Fifty of these are needed a year, to join a small camera box to the servo that tilts it. Datum: the tilt axis is y, the camera lies toward -x, z is up.

- The box is 30.4 mm wide, 29 high and 12 deep. Its rear face is at x = -26.4, its middle at z = 1.
- A loose lid forms the box's rear and must be kept shut. The box must come off again for repairs.
- Each side of the box has a groove at mid-height, open to the rear: 5.2 mm wide, 0.9 deep, 7.2 long, with 45° flanks.
- The servo's horn has its outer face at y = 18: a 7 mm hub with one arm toward the camera, 12 mm long from the axis, 3.6 wide at its tip and 1.5 thick. Its 1.7 mm screw, with a head 3.2 mm wide and 1.4 high, enters from outside.
- Opposite, a fixed 4 mm stub runs from y = -18 to -21.
- The servo's support fills y = -18 to 12.2 and reaches x = -11.5. Another servo's top lies at z = -11.4. It turns the whole head about an upright axis at x = 8.6, y = -9.2. Its ears, 7 mm below its top, reach farthest: 20.8 mm from that axis.
- Travel is 25° down to 60° up; stall torque is 28 mN m.
- Indoors, up to 40 °C.

One H-shaped piece can reach both pivots and clasp the box. Printed in PLA on its lower edge, it has beads running along the arms and jaws, the way they bend.

The jaws leave 0.1 mm beside the box and reach 7.6 mm along it. A 4 mm crossbar bears on the lid, so the lid needs no screws. Ribs 0.7 mm high enter the grooves and leave room for hot glue, which alcohol releases.

The driven arm is 4 mm thick. That covers a 1 mm pocket shaped to the horn, a 1 mm web under the screw head and a 2 mm counterbore. A gusset braces it to the crossbar. The other arm has only a 4.5 mm hole to carry and is 2.6 mm thick.

At 12 mm high and 6 mm behind the axis, the arms' lower corners swing at 8.5 mm radius. They clear the servo below by at least 2.9 mm. At 25° down, the fork's front dips below that servo's top, but only 20.9 mm or more from its upright axis. Only the ears reach nearly so far, and they lie 7 mm lower.

The part in FreeCAD (millimetres):

```python
"""Fork."""

from math import acos, cos, degrees, radians, sin
import FreeCAD as App
import Part
from FreeCAD import Vector

FIT = 0.2  # room beside what is pushed into a print
LEAD_IN = 0.4  # chamfer at mouths and at the ends of jaws and ribs
HUB_D = 7
HORN_TOP = 12.4
HORN_REACH = 12
HORN_TIP = 3.6
SCREW_HOLE, SCREW_BORE, SCREW_WEB = 2, 4, 1  # the horn screw's hole, counterbore and seat
STUB_D, STUB_PLAY = 4, 0.5
TILT_EARS_Y = 5.6  # underside of the tilt servo's ears
BOX_W = 30.4
SHELL_D = 10.2
LID_T = 1.8
BOX_FRONT, BOX_UP = 38.4, 1  # front face ahead of the tilt axis, middle above the fork's
BOX_BACK = BOX_FRONT - SHELL_D - LID_T
FORK_W, FORK_H, IDLER_ARM_T, CROSSBAR_T, ARM_END_R = 42, 12, 2.6, 4, 5.8
JAW_TIP, JAW_T, JAW_ROOT, SHOULDER_X = 34, 2.3, 28.7, 25.6
JAW_EDGE, JAW_BLEND = 0.6, 2  # radii at a jaw's tip, and at both ends of the shoulder behind it
JAW_Y = (BOX_W + FIT) / 2  # the box is a push fit between the jaws
RIB_W, RIB_H, RIB_L = 5, 0.7, 6.4  # a rib along each jaw keys the box by a groove in its side
HORN_SINK, GUSSET = 1, (9, 3)  # horn's pocket and gusset of the driven arm
HORN_FACE_Y = TILT_EARS_Y + HORN_TOP


def polar(r, angle):
    return r * cos(radians(angle)), r * sin(radians(angle))


def polygon(points):
    return Part.Face(Part.makePolygon(points + points[:1]))


def horn_outline(room=0):
    """The single-arm horn seen along its axis, in the XZ plane, arm toward +x."""
    hub, tip, reach = HUB_D / 2 + room, HORN_TIP / 2 + room, HORN_REACH - HORN_TIP / 2
    touch = degrees(acos((hub - tip) / reach))
    (hx, hz), (tx, tz) = polar(hub, touch), polar(tip, touch)
    hub_top, hub_bottom = Vector(hx, 0, hz), Vector(hx, 0, -hz)
    tip_top, tip_bottom = Vector(reach + tx, 0, tz), Vector(reach + tx, 0, -tz)
    return Part.Face(Part.Wire([
        Part.Arc(hub_top, Vector(-hub, 0, 0), hub_bottom).toShape(),
        Part.LineSegment(hub_bottom, tip_bottom).toShape(),
        Part.Arc(tip_bottom, Vector(reach + tip, 0, 0), tip_top).toShape(),
        Part.LineSegment(tip_top, hub_top).toShape(),
    ]))


def key_outline(face, width, depth):
    """A jaw's rib or the box's groove on each side, from y = +-face inward. Its flanks slope 45 degrees, and print without support."""
    base, crest = width / 2, width / 2 - depth
    return Part.makeCompound([
        polygon([
            Vector(0, hand * face, -base),
            Vector(0, hand * (face - depth), -crest),
            Vector(0, hand * (face - depth), crest),
            Vector(0, hand * face, base),
        ])
        for hand in (-1, 1)
    ])


def edges_at(part, points):
    """The edges that have their middle at one of these points."""
    return [edge for edge in part.Edges if any(edge.CenterOfMass.distanceToPoint(point) < 1e-3 for point in points)]


def mouths(part, y):
    """The edges of the holes and pockets that open in the plane square to the tilt axis at y."""
    faces = [
        face for face in part.Faces
        if isinstance(face.Surface, Part.Plane)
        and abs(face.Surface.Axis.y) > 0.9999
        and abs(face.CenterOfMass.y - y) < 1e-4
    ]
    return [edge for face in faces for wire in face.Wires if not wire.isSame(face.OuterWire) for edge in wire.Edges]


out, bar = FORK_W / 2, CROSSBAR_T - BOX_BACK
idler, driven, end = IDLER_ARM_T - out, HORN_FACE_Y - HORN_SINK, FORK_H / 2
tip, root, shoulder = (-JAW_TIP, JAW_Y + JAW_T), (-JAW_ROOT, JAW_Y + JAW_T), (-SHOULDER_X, out)
side = [(-BOX_BACK, JAW_Y), (LEAD_IN - JAW_TIP, JAW_Y), (-JAW_TIP, JAW_Y + LEAD_IN), tip, root, shoulder, (end, out)]

# jaws, crossbar and arms
plan = [(x, -y) for x, y in side] + side[::-1]
fork = polygon([Vector(x, y, -FORK_H / 2) for x, y in plan]).extrude(Vector(0, 0, FORK_H))
for (x, y), radius in ((tip, JAW_EDGE), (root, JAW_BLEND), (shoulder, JAW_BLEND)):
    fork = fork.makeFillet(radius, edges_at(fork, [Vector(x, hand * y, 0) for hand in (-1, 1)]))
gap = [(bar, idler), (end, idler), (end, driven), (bar + GUSSET[0], driven), (bar, driven - GUSSET[1])]
fork = fork.cut(polygon([Vector(x, y, -FORK_H / 2) for x, y in gap]).extrude(Vector(0, 0, FORK_H)))

# ribs
ribs = key_outline(JAW_Y, RIB_W, RIB_H).translated(Vector(-BOX_BACK, 0, BOX_UP))
fork = fork.fuse([rib.extrude(Vector(-RIB_L, 0, 0)) for rib in ribs.Faces]).removeSplitter()
rib_ends = [Vector(-BOX_BACK - RIB_L, hand * (JAW_Y - RIB_H), BOX_UP) for hand in (-1, 1)]
fork = fork.makeChamfer(LEAD_IN, edges_at(fork, rib_ends))

arm_ends = [Vector(end, (idler - out) / 2, FORK_H / 2), Vector(end, (driven + out) / 2, FORK_H / 2)]
fork = fork.makeFillet(ARM_END_R, edges_at(fork, arm_ends))

# runs on the stub
fork = fork.cut(Part.makeCylinder((STUB_D + STUB_PLAY) / 2, IDLER_ARM_T, Vector(0, -out, 0), Vector(0, 1, 0)))

# pocket that keys the tilt horn
horn = horn_outline(FIT).rotated(Vector(0, 0, 0), Vector(0, 1, 0), 180).translated(Vector(0, HORN_FACE_Y, 0))
fork = fork.cut(horn.extrude(Vector(0, -HORN_SINK, 0)))
fork = fork.makeChamfer(LEAD_IN, mouths(fork, idler) + mouths(fork, driven))

# horn screw
screw_hole = Part.makeCylinder(SCREW_HOLE / 2, out - HORN_FACE_Y, Vector(0, out, 0), Vector(0, -1, 0))
screw_bore = Part.makeCylinder(SCREW_BORE / 2, out - HORN_FACE_Y - SCREW_WEB, Vector(0, out, 0), Vector(0, -1, 0))
fork = fork.cut(screw_hole.fuse(screw_bore))

result = fork.removeSplitter()
Part.show(result)
```
